- Job: spread the load of a mounting lug over the wall of an oxygen sphere on a diving bell.
- Sphere: S355 steel, 305 mm outside radius, 12.7 mm wall, up to 13.9 MPa inside or 9.2 MPa of sea outside.
- Lug: a 16 mm steel plate on edge. It touches along an arc of about 92 mm, and its edge will be cut to suit this part.
- The sphere's seam passes 95 mm from the middle of the lug's arc, measured along the surface. Stay at least 20 mm clear of it.
- A full sphere weighs about 125 kg. At 2 g, with two of its four lugs working, each carries 1.2 kN.
- In seawater; no water may get behind it.
- Sixteen a year.

A lug welded straight to the sphere would put a hard, narrow edge on a pressure wall. This round pad takes the lug's weld and passes its load on through a weld round its own rim.

It is S355, like the sphere, so it welds without trouble. A round blank 7.9 mm thick is spun to an inside radius of 305.1 mm, which leaves 0.1 mm for fit-up. A round pad has no corners to concentrate stress, and only its vent hole decides which way round it is fitted.

The cap spans 24°, about 130 mm across. That leaves some 20 mm beyond each end of the lug's arc, and about 30 mm between the rim and the sphere's seam. The rim weld is about 400 mm long, so 1.2 kN is a light load. It also shuts the sea out, but only if it is sound: behind a pad without a vent, heated air would blow out through the last of the weld and leave a pinhole. So the pad has a 6 mm hole right through, 35 mm from its middle and to one side of the lug, clear of both welds. The hole stays open while rim and lug are welded, and is welded shut once they have cooled.

The model, in build123d:

```python
"""Tank doubler."""

import math
from build123d import *

T8 = 7.94
ROOT_GAP = 0.1  # between pieces that are welded


def polar(r, angle):
    return r * math.cos(math.radians(angle)), r * math.sin(math.radians(angle))


TANK_R = 305
DOUBLER = (TANK_R + ROOT_GAP, T8, 12, 0)
VENT_D, VENT_OUT = 6, 35  # beside the lug, which runs along y; welded shut once rim and lug have cooled


def rect(u0, u1, v0, v1, r=0):
    return [(u0, v0, r), (u1, v0, r), (u1, v1, r), (u0, v1, r)]


def rounded_path(corners, closed=True):
    """Lines through the corners (u, v) or (u, v, radius), with an arc at each that has a radius."""
    points, stops = [Vector(*c[:2]) for c in corners], []
    for k, (p, c) in enumerate(zip(points, corners)):
        if len(c) < 3 or not c[2]:
            stops.append([p])
            continue
        a, b = (points[k - 1] - p).normalized(), (points[(k + 1) % len(points)] - p).normalized()
        half = math.acos(a.dot(b)) / 2
        stops.append([p + a * c[2] / math.tan(half), p + (a + b).normalized() * c[2] * (1 / math.sin(half) - 1), p + b * c[2] / math.tan(half)])
    edges = []
    for k, stop in enumerate(stops):
        if len(stop) == 3:
            edges.append(Edge.make_three_point_arc(*stop))
        following = stops[(k + 1) % len(stops)][0]
        if (closed or k + 1 < len(stops)) and (following - stop[-1]).length > 1e-6:
            edges.append(Edge.make_line(stop[-1], following))
    return Wire(edges)


def outline(corners):
    return Face(rounded_path(corners))


def dish(radius, wall, half_angle, hole):
    """A spun spherical cap about the origin, its pole on -z."""
    with BuildSketch(Plane.XZ) as section:
        Circle(radius + wall)
        Circle(radius, mode=Mode.SUBTRACT)
        add(outline([(0, 0), (0, -2 * radius), polar(2 * radius, half_angle - 90)]), mode=Mode.INTERSECT)
        add(outline(rect(hole / 2, 2 * radius, -2 * radius, 0)), mode=Mode.INTERSECT)
    revolve(section.sketch, Axis.Z)


with BuildPart() as doubler:
    dish(*DOUBLER)
    with Locations((VENT_OUT, 0, -TANK_R)):
        Cylinder(VENT_D / 2, 5 * T8, mode=Mode.SUBTRACT)

result = doubler.part
```
